Datum: throttle shaft's axis and the gear case's face; x toward the motor, z toward the air cleaner.

- Closes the gear case, carries the plug socket and angle sensor, and connects the motor.
- Case: M4 holes at x -27.5 and 70.5, 23.5 either side; inner end walls of radius 26.5 about x 0 and 46; flange from x -32.5 to 77, 30.5 either side. Seal: 3 high, 1.5 wide, on radius 28.4 about the same centres.
- Idler pin at x 30.5: 5 mm, tip 9.5 high; gear top 6.7.
- Motor sockets at x 55, ±10, mouths 0.5 below the face.
- Six leads in a plastic holder run 10.9 high: plug blades at x 91, 4 mm pitch, pointing down to -4.5; motor blades down to -4.3; the inner four leads pass through the sensor board at x 13 and end 7 high.
- Sensor board, 1.2 thick, top 9.5 high; 2.8 mm holes at x -9 (±8.5) and x 7 (+8.5).
- Spray, vibration, -40 to 120 °C; 100,000 a year.

The cover insulates six leads and forms a socket, so it is injection moulded in PBT-GF30 round the leads and their holder. The roof is 2.5 mm thick and encloses the strips.

The seal's groove is 2.4 mm deep, which squeezes the 3 mm seal by 20%. The corner holes take 6 mm steel sleeves, so the M4 screws don't load the plastic, which would creep when hot.

Blind fitting could bend the motor blades. Four guides reach 5.5 mm into the case with about 0.3 mm of play and enter 1.7 mm before the blades reach the motor. Short towers stiffen the blades.

A boss with a 5.2 mm hole steadies the idler pin's tip and ends 0.3 mm above the gear, which keeps it on the pin. Three posts hold the board, and their ends are heat-staked over it. They are moulded straight, 2.4 mm thick, because the board's 2.8 mm holes wouldn't pass over finished heads. They stand 2.2 mm past the board's far face, which gives each a head 4 mm wide and 0.8 mm high.

The socket opens down, along the mould's pull. Outside it a ramp and fin catch the plug's latch between two rails. Above the fin the mould's upper half shapes the socket's wall. With the same 0.6° lean as the rest, this 10.2 mm stretch would hook the steel by 0.1 mm, so it leans 0.6° the other way: it is 0.2 mm thicker at the fin, tapering to nothing at the roof. Toward the roof the stretch grows 1 mm wider at each end, so that the mould's halves close on a slope and don't rub.

The model, in CadQuery:

```python
"""Cover. y runs along the throttle shaft, out of the gear case, whose face is at y = 51.5."""

import math
import cadquery as cq

DRAFT = 2
TIGHT = 0.03
FAST = (0.7, 12, 58)
SLOW = (1, 12, 49)
IDLER_X = SLOW[0] * (SLOW[1] + SLOW[2]) / 2
MOTOR_X = IDLER_X + FAST[0] * (FAST[1] + FAST[2]) / 2
WHEEL_TOP = 57.5
PINION_Y = 52
PIN_D = 5
WALL = 2.5
FACE_Y = 51.5
CASE_R = 29
CASE_X = 46
FLANGE_X, FLANGE_Z = (-32.5, 77), 30.5
CORNERS = [(x, z) for x in (-27.5, 70.5) for z in (23.5, -23.5)]
RIM_Y, ROOF_IN, ROOF_Y, COVER_IN, COVER_OUT, PROUD, SEAM = 59, 61.5, 64, 26, 29.2, 0.2, 0.4
CORE_OUTS = [(-20.5, 26.3, 4), (-28.4, 15.5, 3.4), (63.3, 27, 3.4), (73.6, 14.3, 4.4)]  # x, z, diameter
SEAL_R = 28.4
GROOVE_W = 2.3
GROOVE_H = 2.4
SLEEVE_D = 6
GUIDES, GUIDE_L = [(0, 152), (0, 208), (CASE_X, 40), (CASE_X, -40)], 5.5  # x and angle
SOCKET_X, SOCKET_W, SOCKET_H, SOCKET_Y, SOCKET_WALL, ARM_Y = 91, 13.5, 35.5, 40.5, 1.3, 59.5
FIN_X, FIN_Y, FIN_H = 100.5, 47.5, 29
PITCH, BLADE_W, BLADE_T, BLADE_Y = 4, 1.5, 0.61, 47
LEAD_Y, LEAD_R, TAB_Y, TAIL_X, TAIL_Y = 62.4, 0.8, 47.2, 13, 58.5
MOTOR_LEADS, SENSOR_LEADS = [k * PITCH for k in (-2.5, 2.5)], [k * PITCH for k in (-1.5, -0.5, 0.5, 1.5)]
BARS, BAR_W, BAR_L, BAR_SKIN, HOLDER_Y = [23.5 + 14 * k for k in range(5)], 2, 24, 0.8, 60.9  # lead holder
BOARD_T = 1.2
BOARD_Y = 61
STAKES = [(-9, 8.5), (-9, -8.5), (7, 8.5)]
STAKE_D = 2.4
STAKE_HEAD = (4, 0.8)
LEAN = math.tan(math.radians(DRAFT))


def fore(y):
    """Sketch plane (x, z) that faces -y, into the gear case."""
    return cq.Workplane("XZ", origin=(0, y, 0))


def aft(y):
    """Sketch plane (x, -z) that faces +y, out of the gear case."""
    return cq.Workplane(cq.Plane(origin=(0, y, 0), xDir=(1, 0, 0), normal=(0, 1, 0)))


def rounded_rect(width, height, r):
    return cq.Sketch().rect(width, height).vertices().fillet(r).reset()


def turned(points, x=0):
    """A body of revolution along y, from corners (radius, y)."""
    return cq.Workplane("XY", origin=(x, 0, 0)).polyline(points).close().revolve(360, (0, 0, 0), (0, 1, 0))


def stadium(y, r):
    return aft(y).center(CASE_X / 2, 0).slot2D(CASE_X + 2 * r, 2 * r)


def flange_outline(proud):
    (left, right), z = FLANGE_X, FLANGE_Z + proud
    left, right, lean = left - proud, right + proud, z * LEAN
    corners = [(left, 0), (left + lean, -z), (right - lean, -z), (right, 0), (right - lean, z), (left + lean, z), (left, 0)]
    return (
        cq.Sketch()
        .polygon(corners)
        .vertices("<X or >X").fillet(99).reset()
        .vertices("<Y or >Y").fillet(5).reset()
    )


def cover_guide():
    """It finds the gear case's wall before the blades find the motor."""
    r, tip = CASE_R - WALL - 0.15, FACE_Y - GUIDE_L
    inner = r - 2.3
    c, s = math.cos(math.radians(6)), math.sin(math.radians(6))
    return (
        fore(ROOF_IN)
        .moveTo(r * c, -r * s)
        .threePointArc((r, 0), (r * c, r * s))
        .lineTo(inner * c, inner * s)
        .threePointArc((inner, 0), (inner * c, -inner * s))
        .close()
        .extrude(ROOF_IN - tip, taper=1)
        .cut(turned([(r - 1.2, tip), (r, tip), (r, tip + 1.6)]))
    )


def cover_arm():
    width, height = SOCKET_W + 0.4, SOCKET_H + 0.4
    roof = cq.Sketch().rect(28 + width / 2, height).vertices(">X").fillet(width / 2).reset()
    arm = (
        aft(ARM_Y)
        .pushPoints([(SOCKET_X - 14 + width / 4, 0)])
        .placeSketch(roof)
        .extrude(ROOF_Y - ARM_Y, taper=DRAFT)
        .edges(">Y")
        .fillet(1.5)
    )
    arm = arm.union(fore(ARM_Y).center(SOCKET_X, 0).slot2D(height, width, 90).extrude(ARM_Y - SOCKET_Y, taper=0.6))
    arm = arm.union(
        fore(ARM_Y)
        .center(FLANGE_X[1] + PROUD + 0.3 - 7, 0)
        .rect(14, height)
        .extrude(ARM_Y - FACE_Y - SEAM, taper=1)
    )
    # the plug's latch rides up the ramp and drops behind this fin; two rails guide it
    arm = arm.union(aft(FIN_Y).pushPoints([(FIN_X - 3.5, 0)]).placeSketch(rounded_rect(7, FIN_H, 0.8)).extrude(1.8))
    # above the fin the mould's upper half shapes the wall, so there it leans the other way
    fin_top, half = FIN_Y + 1.8, FIN_H / 2
    rise = ARM_Y - fin_top
    grow = 2 * rise * math.tan(math.radians(0.6))
    wall = aft(fin_top).center(SOCKET_X, 0).slot2D(height + grow, width + grow, 90).extrude(rise, taper=0.6)
    stretch = (
        cq.Workplane("YZ", origin=(SOCKET_X, 0, 0))
        .polyline([(fin_top, -half), (fin_top, half), (ARM_Y, half + 1), (ARM_Y, -half - 1)])
        .close()
        .extrude(SOCKET_W)
    )
    arm = arm.union(wall.intersect(stretch))
    side = SOCKET_X + SOCKET_W / 2 - 1
    arm = arm.union(
        cq.Workplane("XY", origin=(0, 0, -1.2))
        .polyline([(side, SOCKET_Y + 1), (side + 1.2, SOCKET_Y + 1), (FIN_X, FIN_Y - 1), (FIN_X, FIN_Y), (side, FIN_Y)])
        .close()
        .extrude(2.4)
    )
    for z in (9, -9):
        arm = arm.union(cq.Workplane("XY", origin=(side, FIN_Y - 5.5, z)).box(2.2, 5.5, 1.4, centered=(False, False, True)))
    return arm


def cover_body(stake_end):
    """The cover without the posts' staked heads; the board's posts end at y = stake_end."""
    cover = (
        aft(FACE_Y)
        .placeSketch(flange_outline(PROUD))
        .extrude(RIM_Y - FACE_Y, taper=1)
        .edges(">Y")
        .fillet(1)
        .edges("<Y")
        .chamfer(SEAM)
    )
    cover = cover.union(stadium(RIM_Y, COVER_OUT).extrude(ROOF_Y - RIM_Y, taper=DRAFT).edges(">Y").fillet(1.5))
    cover = cover.union(cover_arm())
    cover = cover.cut(
        aft(SOCKET_Y)
        .center(SOCKET_X, 0)
        .slot2D(SOCKET_H - 2 * SOCKET_WALL, SOCKET_W - 2 * SOCKET_WALL, 90)
        .extrude(ARM_Y - SOCKET_Y, taper=0.6)
    )
    cover = cover.cut(stadium(FACE_Y, COVER_IN).extrude(ROOF_IN - FACE_Y, taper=1))
    # seal groove
    cover = cover.cut(
        stadium(FACE_Y, SEAL_R + GROOVE_W / 2)
        .extrude(GROOVE_H)
        .cut(stadium(FACE_Y, SEAL_R - GROOVE_W / 2).extrude(GROOVE_H))
    )
    cover = cover.cut(aft(FACE_Y).pushPoints(CORNERS).circle(SLEEVE_D / 2 - TIGHT).extrude(RIM_Y - FACE_Y))
    for x, angle in GUIDES:
        cover = cover.union(cover_guide().rotate((0, 0, 0), (0, 1, 0), -angle).translate((x, 0, 0)))
    # towers round the motor contacts
    cover = cover.union(
        fore(ROOF_IN)
        .pushPoints([(MOTOR_X, z) for z in MOTOR_LEADS])
        .placeSketch(rounded_rect(3.4, 4.2, 0.8))
        .extrude(ROOF_IN - PINION_Y - 1, taper=1)
    )
    pin, end = PIN_D / 2 + 0.1, WHEEL_TOP + 1
    cover = cover.union(
        turned([(pin, ROOF_IN), (pin, end + 0.4), (pin + 0.4, end), (4.5, end), (4.6, ROOF_IN)], IDLER_X)
    )
    for d, end in ((4.5, BOARD_Y), (STAKE_D, stake_end)):
        cover = cover.union(fore(ROOF_IN).pushPoints(STAKES).circle(d / 2).extrude(ROOF_IN - end))
    depth = ROOF_Y - FACE_Y - GROOVE_H - 1.6
    for x, z, d in CORE_OUTS:
        for side in (1, -1):
            cover = cover.cut(
                cq.Workplane(
                    obj=cq.Solid.makeCone(
                        d / 2 - 0.1, d / 2 + 0.1, depth, cq.Vector(x, ROOF_Y - depth, side * z), cq.Vector(0, 1, 0)
                    )
                )
            )
    # ribs over the lead holder's bars
    return cover.union(
        aft(ROOF_Y)
        .pushPoints([(x, 0) for x in BARS])
        .placeSketch(rounded_rect(BAR_W + 4, BAR_L + 4, 1.5))
        .extrude(BAR_SKIN, taper=30)
    )


def lead(x, tip):
    """A strip bent to a U: from its blade in the socket along the cover's roof to x, and down to tip."""
    t = BLADE_T / 2
    return (
        cq.Workplane("XY", origin=(0, 0, -BLADE_W / 2))
        .polyline([(SOCKET_X + t, BLADE_Y), (SOCKET_X + t, LEAD_Y + BLADE_T), (x - t, LEAD_Y + BLADE_T), (x - t, tip),
                   (x + t, tip), (x + t, LEAD_Y), (SOCKET_X - t, LEAD_Y), (SOCKET_X - t, BLADE_Y)])
        .close()
        .extrude(BLADE_W)
        .edges("|Z")
        .filter(lambda e: abs(e.Center().y - LEAD_Y) < 0.01)
        .fillet(LEAD_R)
        .edges("|Z")
        .filter(lambda e: abs(e.Center().y - LEAD_Y - BLADE_T) < 0.01)
        .fillet(LEAD_R + BLADE_T)
    )


def leads():
    return [lead(MOTOR_X, TAB_Y).translate((0, 0, z)) for z in MOTOR_LEADS] + [
        lead(TAIL_X, TAIL_Y).translate((0, 0, z)) for z in SENSOR_LEADS
    ]


def make_lead_holder():
    """A ladder moulded round the six leads. It sits in the core of the cover's mould and keeps them in place against the melt."""
    holder = (
        aft(HOLDER_Y)
        .pushPoints([(x, 0) for x in BARS])
        .placeSketch(rounded_rect(BAR_W, BAR_L, 0.5))
        .extrude(LEAD_Y + BLADE_T + BAR_SKIN - HOLDER_Y)
    )
    holder = holder.union(
        fore(LEAD_Y)
        .pushPoints([(BARS[2], 2 * PITCH), (BARS[2], -2 * PITCH)])
        .rect(BARS[-1] - BARS[0], 1.6)
        .extrude(LEAD_Y - HOLDER_Y)
    )
    # a keel takes the place of a core in the cover's thick end wall
    return holder.union(
        fore(LEAD_Y)
        .pushPoints([(CASE_X + SEAL_R, 0)])
        .placeSketch(rounded_rect(BAR_W + 0.4, BAR_L - 2, 0.5))
        .extrude(LEAD_Y - FACE_Y - GROOVE_H - 1.6, taper=1)
    )


# the posts are moulded straight; what stands past the board is later heat-staked to a head
stake_length = STAKE_HEAD[0] ** 2 * STAKE_HEAD[1] / STAKE_D**2
cover = cover_body(BOARD_Y - BOARD_T - stake_length)
for tool in [*leads(), make_lead_holder()]:
    cover = cover.cut(tool)

result = cover
```
